Front half of a poolside actuator's gearbox; it carries the motor and the tube round the screw. Datum: joint with the rear half, z forward; y runs from screw to motor.

1. Screw, y 0: bearing 28 × 8, z 36–44, free to slide. Tube 54 mm, seated at z 39, with four M4 screws on radius 21.7 at 45° and two rails 11.5 wide at ±37°, reaching radius 33.5.
2. Motor, y 87.5: 70 mm can seated at z 23, 22 mm pilot, two M5 bolts on radius 27, 18° off x.
3. Gear shafts, y 35 and 65: bushes 12 × 8 from z 14.75. Gears: on the screw 54.3 mm across to z 14; at y 35, 46.4 mm to z 2.5 and 20.8 mm to z 14.5; at y 65, 32.4 mm to z 13.5; on the motor 16.6 mm to z 14.5.
4. Clutch: 44 mm across to z 31.5, its nut 28 mm across to z 34.5.
5. Rear half: M5 screws at (±32.5, ±25) and (±21.2, 112.8); 7 mm hollow dowels at (32.5, −25) and (−21.2, 112.8).
6. Carries 15 N m and gear forces near 350 N, no thrust.
7. IP65. Dies open straight.
8. 4,000 a year.

Bearing, tube, motor and bushes must line up, so one piece carries them all. At 4,000 a year that is a pressure die casting in A380 aluminium, milled on its seats and powder coated with the fits masked.

Every wall and boss is drafted along z, at least 1° outside and 1.5° inside, so a plain two-part die releases it. Side walls are 4.2 mm at the joint, end walls 3.5 mm and the motor's cradle 2.5 mm.

The tube drops into a 54.4 mm socket, 6 mm deep, with one notch for both rails. Its screws are countersunk from inside, so no head is exposed to water. A face groove 1.15 mm deep under the tube squeezes a 1.5 mm O-ring by 0.35 mm. The joint has the same groove depth, and its line passes inside the housing screws, so their holes need no seals. The motor's bolts get 12 mm deep bosses.

CAD program (FreeCAD, mm):

```python
"""Front housing. Here z 0 is the face of the tube's collar, 45 mm in front of the joint, so the joint lies at z -45."""

import FreeCAD as App
import Part
from FreeCAD import Vector
from math import acos, atan2, copysign, cos, degrees, hypot, pi, radians, sin, sqrt, tan

FIRST, SECOND, THIRD = (1, 14, 31), (1, 15, 45), (1.25, 14, 42)
SECOND_Y = THIRD[0] * (THIRD[1] + THIRD[2]) / 2
FIRST_Y = SECOND_Y + SECOND[0] * (SECOND[1] + SECOND[2]) / 2
MOTOR_Y = FIRST_Y + FIRST[0] * (FIRST[1] + FIRST[2]) / 2
SHAFT_Z, SHAFT_FLOAT = -30.5, 0.25  # front shoulder of both gear shafts
BUSH_D = 12
BUSH_DEEP = 9
BOX_W, BOX_H, BOX_R, BELLY_R, NECK_R = 82, 61, 5, 40.5, 38.5
CRADLE_LOW = 42
CRADLE_TOP = 69
CRADLE_R = 36.5
CRADLE_WALL = 2.5
CRADLE_Z = 3
FACE_Z = -8
SEAT_Z = -22
SEAM_Z = -45
WALL, END_WALL, DRAFT, CORE_DRAFT, STEP_DRAFT, EDGE_R = 4.2, 3.5, 1, 1.5, 3, 2
SKIN, BLEND, RIM_R = 0.5, 0.8, 1.5  # what is milled off a cast face; inside corners and outer edges of the castings
COLLAR_R, LUG_W, LUG_X = 31.5, 24, 36
SCREWS = [(x, y) for x in (-32.5, 32.5) for y in (-25, 25)]
SCREW_D = 5
SCREW_CLEAR = 5.5
TAP_DRILL = 4.2
TAPPED = 14
DRILLED = 17
LID_SCREWS = [(33 * sin(radians(a)), MOTOR_Y + 33 * cos(radians(a))) for a in (-40, 40)]
DOWELS = [LID_SCREWS[0], SCREWS[2]]
DOWEL_D = 7
DOWEL_DEEP = 4.5
CORD, GROOVE_W, GROOVE_DEEP = 1.5, 2, 1.15  # face O-rings
SHAFTS, BOSS_R, BOSS_BACK = [(0, SECOND_Y), (0, FIRST_Y)], 9, 0.75
FRONT_BUSH_Z = SHAFT_Z + SHAFT_FLOAT
SOCKET_D, SOCKET_Z, SOCKET_TRACK, RAIL_GAP, TUBE_RING = 54.4, -6, 8.5, 0.5, 50  # the tube seats on the socket's floor, over an O-ring in a groove
BEARING_D, BEARING_W, BEARING_Z, BEARING_BOSS_R = 28, 8, -9, 17.5  # ball bearing 6001, free to slide: the brake takes the thrust
NUT_ROOM_D = 32  # clears the clutch's nut
SEAT_D, PILOT_D, REBATE_W, BOLT_BOSS_Z = 71, 22, 5, -34
BOLT_R = 27
BOLT_TURN = 18
BOLTS = [(s * BOLT_R * cos(radians(BOLT_TURN)), MOTOR_Y + s * BOLT_R * sin(radians(BOLT_TURN))) for s in (-1, 1)]
TUBE_BORE = 49
RAIL_TURN = 37
RAIL_W = 11.5
RAIL_R = 33.5
RIBS = (45, 135, 225, 315)
PORT_R = 21.7
PORTS = [(PORT_R * cos(radians(a)), PORT_R * sin(radians(a))) for a in RIBS]
TUBE_SCREW_CLEAR = 4.5
TUBE_SCREW_HEAD = 8.96

# An outline is a list of arcs (x, y, r), counterclockwise. Each touches the next or is joined to it by a
# tangent line; r is negative where the outline is hollow.


def grown(outline, by):
    return [(x, y, r + by) for x, y, r in outline]


def mirrored(arcs):
    """The same arcs on the other side of the middle, in the order in which the outline comes back."""
    return [(-x, y, r) for x, y, r in reversed(arcs)]


def pull(outline, start, end, draft=0):
    """Extrudes an outline from one level to another, narrower toward the end by its draft (wider, if that is negative)."""
    lean = (start - end) * tan(radians(draft))

    def slope(arc, normal):
        x, y, r = arc
        out = Vector(cos(normal), sin(normal), 0)
        foot = Vector(x, y, start) + out * r
        return Part.makeLine(foot, foot + out * lean + Vector(0, 0, end - start))

    # flat sides, and the direction of the outer normal at the end of each arc
    normals, sides = [], []
    for a, b in zip(outline, outline[1:] + outline[:1]):
        x, y = b[0] - a[0], b[1] - a[1]
        ratio = (a[2] - b[2]) / hypot(x, y)
        touching = abs(ratio) > 1 - 1e-9
        normal = atan2(y, x) - acos(copysign(1, ratio) if touching else ratio)
        normals.append(normal)
        if not touching:
            here, there = slope(a, normal), slope(b, normal)
            sides.append(here.extrude(there.Vertexes[0].Point - here.Vertexes[0].Point))

    # round sides
    for i, (x, y, r) in enumerate(outline):
        turn = copysign(1, r) * (normals[i] - normals[i - 1]) % (2 * pi)
        sides.append(slope(outline[i], normals[i - 1]).revolve(Vector(x, y, 0), Vector(0, 0, copysign(1, r)), degrees(turn)))

    caps = []
    for z in (start, end):
        rim = [e.copy() for side in sides for e in side.Edges if all(abs(v.Z - z) < 1e-6 for v in e.Vertexes)]
        caps.append(Part.Face(Part.Wire(Part.sortEdges(rim)[0])))
    skin = Part.makeCompound(sides + caps)
    skin.sewShape()
    return Part.makeSolid(skin.Shells[0])


def plugs(places, r, start, end, draft):
    """Round plugs from one level to another, narrower toward the end by their draft (wider, if that is negative)."""
    height = abs(end - start)
    top_r = r - height * tan(radians(draft))
    return [Part.makeCone(r, top_r, height, Vector(x, y, start), Vector(0, 0, end - start)) for x, y in places]


def flat(part, z):
    """The flat faces at this level."""
    return [f for f in part.Faces if f.BoundBox.ZLength < 0.01 and abs(f.BoundBox.ZMin - z) < 0.01]


def bore(places, d, start, end):
    return [Part.makeCylinder(d / 2, end - start, Vector(x, y, start)) for x, y in places]


def band(inner, outer, start, length, y=0):
    base, way = Vector(0, y, start), Vector(0, 0, length)
    return Part.makeCylinder(outer / 2, abs(length), base, way).cut(Part.makeCylinder(inner / 2, abs(length), base, way))


def box_outline():
    x, y = BOX_W / 2 - BOX_R, BOX_H / 2 - BOX_R
    belly_y = BOX_H / 2 + BOX_R
    belly_x = sqrt((BELLY_R + BOX_R) ** 2 - belly_y**2)
    neck_x = NECK_R + BOX_R
    neck_y = y + sqrt((2 * BOX_R) ** 2 - (neck_x - x) ** 2)
    side = [(belly_x, -belly_y, -BOX_R), (x, -y, BOX_R), (x, y, BOX_R), (neck_x, neck_y, -BOX_R)]
    return [(0, 0, BELLY_R), *side, (0, MOTOR_Y, NECK_R), *mirrored(side)]


def box_inside():
    """The room at the joint: one wall inside the outline, and inside the screws and dowels."""
    round_r = EDGE_R * 2

    def between(a, b, side):
        """The round that touches two arcs, left (1) or right (-1) of the line from the first to the second."""
        x, y = b[0] - a[0], b[1] - a[1]
        gap = hypot(x, y)
        along = ((a[2] - round_r) ** 2 - (b[2] - round_r) ** 2 + gap**2) / (2 * gap)
        across = side * sqrt((a[2] - round_r) ** 2 - along**2)
        return (a[0] + (x * along - y * across) / gap, a[1] + (y * along + x * across) / gap, round_r)

    def beside(wall_x, screw, side):
        """The round that touches a straight wall and the arc at a screw, above (1) or below (-1) the screw."""
        x = wall_x - round_r
        return (x, screw[1] + side * sqrt((round_r - screw[2]) ** 2 - (x - screw[0]) ** 2), round_r)

    belly, root = grown(box_outline(), -WALL)[:2]
    motor = (0, MOTOR_Y, NECK_R - WALL)
    box_x, neck_x = BOX_W / 2 - WALL, NECK_R - WALL
    halves = []
    for places in (SCREWS[2:] + LID_SCREWS[1:], SCREWS[:2] + LID_SCREWS[:1]):
        low, high, lid = [
            (abs(x), y, -(DOWEL_D if (x, y) in DOWELS else SCREW_CLEAR) / 2 - WALL) for x, y in places
        ]
        halves.append(
            [
                root,
                between(root, low, 1),
                low,
                beside(box_x, low, 1),
                beside(box_x, high, -1),
                high,
                beside(neck_x, high, 1),
                motor,
                between(motor, lid, -1),
                lid,
                between(motor, lid, 1),
            ]
        )
    return [belly, *halves[0], motor, *mirrored(halves[1])]


def seal_line():
    return grown(box_inside(), WALL / 2)


def step(edge, far, start, end, draft):
    """A block across the whole width, from a drafted wall at the edge to far beyond it; it widens toward the end."""
    lean = copysign((end - start) * tan(radians(draft)), edge - far)
    corners = [(far, start), (edge, start), (edge + lean, end), (far, end), (far, start)]
    side = Part.Face(Part.makePolygon([Vector(-BOX_W, y, z) for y, z in corners]))
    return side.extrude(Vector(2 * BOX_W, 0, 0))


def over_cradle(wall, start, end):
    """What lies above the motor's cradle; the tips of its horns stay solid."""
    edge = CRADLE_TOP - 3 * wall
    return (
        step(edge, edge + BOX_W, start, end, CORE_DRAFT)
        .fuse(plugs([(0, MOTOR_Y)], CRADLE_R + wall, start, end, -CORE_DRAFT))
        .removeSplitter()
    )


def under_cradle(wall, start, end):
    edge = CRADLE_LOW + wall
    return step(edge, edge - 2 * BOX_W, start, end, STEP_DRAFT)


def rail_notch(gap, start, end):
    """Where the tube's rails pass through the collar, with a gap beside them."""
    c, s = cos(radians(RAIL_TURN)), sin(radians(RAIL_TURN))
    x = RAIL_W / 2 + gap
    foot, top = ((x * c + r * s, r * c - x * s) for r in (BEARING_BOSS_R + 2, RAIL_R + 2))
    corners = [foot, top, (0, CRADLE_LOW - 2), (-top[0], top[1]), (-foot[0], foot[1]), (0, TUBE_BORE / 2), foot]
    return Part.Face(Part.makePolygon([Vector(px, py, start) for px, py in corners])).extrude(Vector(0, 0, end - start))


def front_body():
    """The outside of the front housing, as cast."""
    root_y = LUG_W / 2 + EDGE_R
    root_x = sqrt((COLLAR_R + EDGE_R) ** 2 - root_y**2)
    lug_x, lug_y = LUG_X - EDGE_R, LUG_W / 2 - EDGE_R
    lug = [(root_x, -root_y, -EDGE_R), (lug_x, -lug_y, EDGE_R), (lug_x, lug_y, EDGE_R), (root_x, root_y, -EDGE_R)]
    collar = [(0, 0, COLLAR_R), *lug, (0, 0, COLLAR_R), *mirrored(lug)]
    floor = SOCKET_Z + SKIN
    body = (
        pull(box_outline(), SEAM_Z, CRADLE_Z, DRAFT)
        .cut(under_cradle(0, FACE_Z, CRADLE_Z))
        .cut(over_cradle(0, SEAT_Z + SKIN, CRADLE_Z))
        .fuse(pull(collar, FACE_Z, 0, STEP_DRAFT))
        .cut(plugs([(0, 0)], SOCKET_D / 2 - SKIN / 2, 0, floor, CORE_DRAFT))
        .fuse(plugs([(0, 0)], BEARING_BOSS_R, floor, BEARING_Z + BEARING_W, STEP_DRAFT))
        .removeSplitter()
    )

    # root of the bearing's boss
    reach = BEARING_BOSS_R + 1
    body = body.makeFillet(BLEND, [e for e in flat(body, floor)[0].Edges if e.BoundBox.XMax < reach])

    # roots of the collar and the cradle, and the seat's inside corner
    face = flat(body, FACE_Z)[0]
    roots = [e for wire in face.Wires if not wire.isSame(face.OuterWire) for e in wire.Edges]
    roots.append(max(face.Edges, key=lambda e: e.CenterOfMass.y))
    roots += [e for f in flat(body, SEAT_Z + SKIN) for e in f.Edges if e.CenterOfMass.y < CRADLE_TOP + 1]
    body = body.makeFillet(BLEND, roots)

    # outer edges of the face and the cradle
    rims = [e for e in flat(body, FACE_Z)[0].OuterWire.Edges if e.CenterOfMass.y < CRADLE_LOW - 2]
    rims += [e for f in flat(body, CRADLE_Z) for e in f.Edges]
    return body.makeFillet(RIM_R, rims)


def front_room():
    """The inside of the front housing, as cast"""
    top = CRADLE_Z - END_WALL
    room = (
        pull(box_inside(), SEAM_Z, top, CORE_DRAFT)
        .cut(under_cradle(CRADLE_WALL, FACE_Z - END_WALL, top))
        .cut(over_cradle(CRADLE_WALL, SEAT_Z - END_WALL, top))
        .cut(plugs(SHAFTS, BOSS_R, FRONT_BUSH_Z + BOSS_BACK, FACE_Z, -CORE_DRAFT))
        .removeSplitter()
    )
    edges = [e for f in flat(room, FACE_Z - END_WALL) for e in f.Edges if e.CenterOfMass.y < CRADLE_LOW]
    room = room.makeFillet(BLEND, edges)
    edges = [e for f in flat(room, SEAT_Z - END_WALL) for e in f.Edges if e.CenterOfMass.y > FIRST_Y - 1]
    room = room.makeFillet(BLEND, edges)

    low_w = END_WALL / 2
    high_w = low_w + (SEAT_Z - BOLT_BOSS_Z) * tan(radians(STEP_DRAFT))
    corners = [(-low_w, BOLT_BOSS_Z), (low_w, BOLT_BOSS_Z), (high_w, SEAT_Z), (-high_w, SEAT_Z), (-low_w, BOLT_BOSS_Z)]
    rib = Part.Face(Part.makePolygon([Vector(BOLT_R, MOTOR_Y + y, z) for y, z in corners])).extrude(
        Vector(2 * SCREW_D, 0, 0)
    )
    bolt_ribs = [rib.rotated(Vector(0, MOTOR_Y, 0), Vector(0, 0, 1), BOLT_TURN + a) for a in (0, 180)]

    lug_y = LUG_W / 2 - END_WALL
    lugs = [
        pull(
            [(x, -lug_y, END_WALL / 2), (x, lug_y, END_WALL / 2)],
            FACE_Z - END_WALL,
            -END_WALL,
            STEP_DRAFT,
        )
        for x in (-COLLAR_R, COLLAR_R)
    ]
    return (
        room.fuse(plugs([(0, SECOND_Y + 1)], BOSS_R / 2, FRONT_BUSH_Z + BOSS_BACK, FACE_Z - END_WALL, CORE_DRAFT))
        .cut(plugs(BOLTS, SCREW_D, BOLT_BOSS_Z, SEAT_Z, -STEP_DRAFT))
        .cut(bolt_ribs)
        .fuse(plugs([(0, 0)], NUT_ROOM_D / 2, FACE_Z - END_WALL, BEARING_Z, STEP_DRAFT))
        .fuse(lugs)
        .removeSplitter()
    )


seal = seal_line()
groove = pull(grown(seal, GROOVE_W / 2), SEAM_Z, SEAM_Z + GROOVE_DEEP).cut(
    pull(grown(seal, -GROOVE_W / 2), SEAM_Z, SEAM_Z + GROOVE_DEEP)
)

housing = (
    front_body()
    .cut(front_room())
    .cut(groove)
    .cut(band(SOCKET_D - 2 * SOCKET_TRACK, SOCKET_D, SOCKET_Z, -SOCKET_Z))
    .cut(rail_notch(RAIL_GAP, SOCKET_Z, 0))
    .cut(band(TUBE_RING + CORD - GROOVE_W, TUBE_RING + CORD + GROOVE_W, SOCKET_Z, -GROOVE_DEEP))
    .cut(bore([(0, 0)], BEARING_D, SEAM_Z, 0))
    .cut(bore([(0, MOTOR_Y)], SEAT_D, SEAT_Z, 0))
    .cut(band(SEAT_D - 2 * REBATE_W, SEAT_D, SEAT_Z, -GROOVE_DEEP, MOTOR_Y))
    .cut(bore([(0, MOTOR_Y)], PILOT_D, SEAM_Z, 0))
    .cut(bore(SHAFTS, BUSH_D, SEAM_Z, FRONT_BUSH_Z + BUSH_DEEP))
    .cut(bore(SCREWS, SCREW_CLEAR, SEAM_Z, 0))
    .cut(bore(BOLTS, SCREW_D, SEAM_Z, SEAT_Z))
    .cut(bore(LID_SCREWS, SCREW_D, SEAM_Z, SEAM_Z + TAPPED))
    .cut(bore(LID_SCREWS, TAP_DRILL, SEAM_Z, SEAM_Z + DRILLED))
    .cut(bore(LID_SCREWS, SCREW_CLEAR, SEAM_Z, SEAM_Z + DOWEL_DEEP))
    .cut(bore(DOWELS, DOWEL_D, SEAM_Z, SEAM_Z + DOWEL_DEEP))
)

# the tube's screws go in from behind
behind = FACE_Z - END_WALL
heads = [Part.makeCone(TUBE_SCREW_HEAD / 2, 0, TUBE_SCREW_HEAD / 2, Vector(x, y, behind)) for x, y in PORTS]
result = housing.cut(bore(PORTS, TUBE_SCREW_CLEAR, behind, behind - FACE_Z)).cut(heads).removeSplitter()
Part.show(result)
```
